- Top plate of a film carriage; it locates three rollers' upper ends and a film brake.
- Datum: middle of the front face of a U-shaped upright, 190 wide and 42 deep, on whose top end the plate is permanently fixed. Positions are (rearward, sideways).
- Braked roller: 17 shaft at (56, 40), in a flange bearing on top with two M6 x 14 screws 56 apart, sideways.
- Two idler axles at (92, -3) and (92, 83) and a tie rod at (102, -100), each held by an M6 screw from above.
- Brake lever's pivot, M6, at (16, 80); its stop screw, M8, at (22, -12).
- The brake's spring pulls forward along the line 85 to the negative side, 39 above the upright's top, with up to 90 N. An M6 eye bolt, 65 long with its eye at 86 rearward, must be adjustable from the rear.
- A film roll 250 across is lowered past the plate, centred at (247, 20).
- 150 a year.

Everything except the spring lies in one plane, so the plate is flat with one ear turned up for the eye bolt. I laser-cut it from 6 mm S235, fold it once and weld it to the upright; it is zinc plated afterwards. At 6 mm the plate takes the bearing's and the lever pivot's M6 threads directly.

The rear edge is shaped by the roll. Beside the idlers it stops at 106 rearward, 16 clear of a full roll. Only on the negative side, where the roll curves away, does it reach out to 124, to enclose the tie rod and carry the ear, which stands from 130 to 136.

The ear is 30 wide with a 6.6 hole on the spring's line, 33 above the plate's top. The spring bends its root with 90 x 33 = 3 N m, or 17 N/mm². The shaft's hole is 20, so only the bearing locates the roller.

CAD program (FreeCAD, mm):

```python
"""Head plate. Its turned-up ear holds the brake's tension screw, out of the way of a full roll of 250.

x runs rearward, y to the right as one faces forward, and z up. The middle of the upright's front face is at x = 168, y = 0, and its top at z = 800.
"""

import math
import FreeCAD as App
import Part
from FreeCAD import Vector

X = Vector(1, 0, 0)
Z = Vector(0, 0, 1)


def about(size, middle=0):
    return middle - size / 2, middle + size / 2


CLEAR = {3: 3.4, 4: 4.5, 5: 5.5, 6: 6.6, 8: 9, 10: 11, 12: 13.5, 16: 17}
HEAVY = 6
UPRIGHT_X = (168, 210)
UPRIGHT_Y = 95
UPRIGHT_Z = (235, 800)
HEAD_Z = UPRIGHT_Z[1] + HEAVY
SHELF_X, SHELF_Y = 288, 110
TIE_AT = (270, -100)
IDLER_AT = [(260, -3), (260, 83)]
ROLLER_AT = (224, 40)
ROLLER_SHAFT = 17
KFL003 = dict(bore=17, length=71, width=46, bolts=56, hole=7, base=7, height=22, grub=4)
BRAKE_AT = (184, 80)
BRAKE_STOP_AT = (190, -12)
BRAKE_SPRING_Y = -85
BRAKE_SPRING_Z = 839


def holes(d, points, way=Z, depth=12):
    """Holes that begin at the points and run along way."""
    return [Part.makeCylinder(d / 2, depth + 0.01, Vector(*p) - way * 0.01, way) for p in points]


def at_z(z, points):
    return [(x, y, z) for x, y in points]


def grid(us, vs):
    return [(u, v) for u in us for v in vs]


ROLLER_BOLTS = grid([ROLLER_AT[0]], about(KFL003["bolts"], ROLLER_AT[1]))


def roller_holes(z):
    return (holes(CLEAR[6], at_z(z, IDLER_AT + [TIE_AT]))
            + holes(ROLLER_SHAFT + 3, at_z(z, [ROLLER_AT]))
            + holes(6, at_z(z, ROLLER_BOLTS)))


# The flat plate ends where the ear's bend begins
ear_x = SHELF_X + 10
bend_x, bend_z = ear_x - HEAVY, HEAD_Z + HEAVY
side_x = IDLER_AT[1][0] + 14
plan = [(UPRIGHT_X[0], -UPRIGHT_Y), (UPRIGHT_X[1] + 10, -UPRIGHT_Y), (TIE_AT[0] - 20, -SHELF_Y), (bend_x, -SHELF_Y), (bend_x, -52.5),
        (side_x, -30), (side_x, UPRIGHT_Y), (UPRIGHT_X[0], UPRIGHT_Y)]
corners = [Vector(*p) for p in at_z(UPRIGHT_Z[1], plan)]
plate = Part.Face(Part.makePolygon(corners + corners[:1])).extrude(Z * HEAVY)
corner = [e for e in plate.Edges
          if (e.CenterOfMass - Vector(side_x, UPRIGHT_Y, UPRIGHT_Z[1] + HEAVY / 2)).Length < 0.01]
plate = plate.makeFillet(10, corner)

# The ear and its bend, of inner radius HEAVY
ear_y = about(30, BRAKE_SPRING_Y)
tip_z = BRAKE_SPRING_Z + 14


def on_bend(radius, degrees):
    """A point of the ear's profile, at an angle from straight down."""
    a = math.radians(degrees)
    return Vector(bend_x + radius * math.sin(a), ear_y[0], bend_z - radius * math.cos(a))


inner, outer = [[on_bend(r, a) for a in (0, 45, 90)] for r in (HEAVY, 2 * HEAVY)]
tip_outer = Vector(ear_x + HEAVY, ear_y[0], tip_z)
tip_inner = Vector(ear_x, ear_y[0], tip_z)
profile = Part.Wire([
    Part.Arc(*outer).toShape(),
    Part.LineSegment(outer[2], tip_outer).toShape(),
    Part.LineSegment(tip_outer, tip_inner).toShape(),
    Part.LineSegment(tip_inner, inner[2]).toShape(),
    Part.Arc(*reversed(inner)).toShape(),
    Part.LineSegment(inner[0], outer[0]).toShape(),
])
ear = Part.Face(profile).extrude(Vector(0, ear_y[1] - ear_y[0], 0))
tips = [e for e in ear.Edges if e.CenterOfMass.z > tip_z - 0.01 and e.BoundBox.XLength > HEAVY / 2]
ear = ear.makeFillet(8, tips)

part = plate.fuse(ear).removeSplitter()
cuts = roller_holes(UPRIGHT_Z[1])
cuts += holes(6, at_z(UPRIGHT_Z[1], [BRAKE_AT]))
cuts += holes(8.2, at_z(UPRIGHT_Z[1], [BRAKE_STOP_AT]))
cuts += holes(CLEAR[6], [(ear_x, BRAKE_SPRING_Y, BRAKE_SPRING_Z)], X)

result = part.cut(cuts).removeSplitter()
Part.show(result)
```
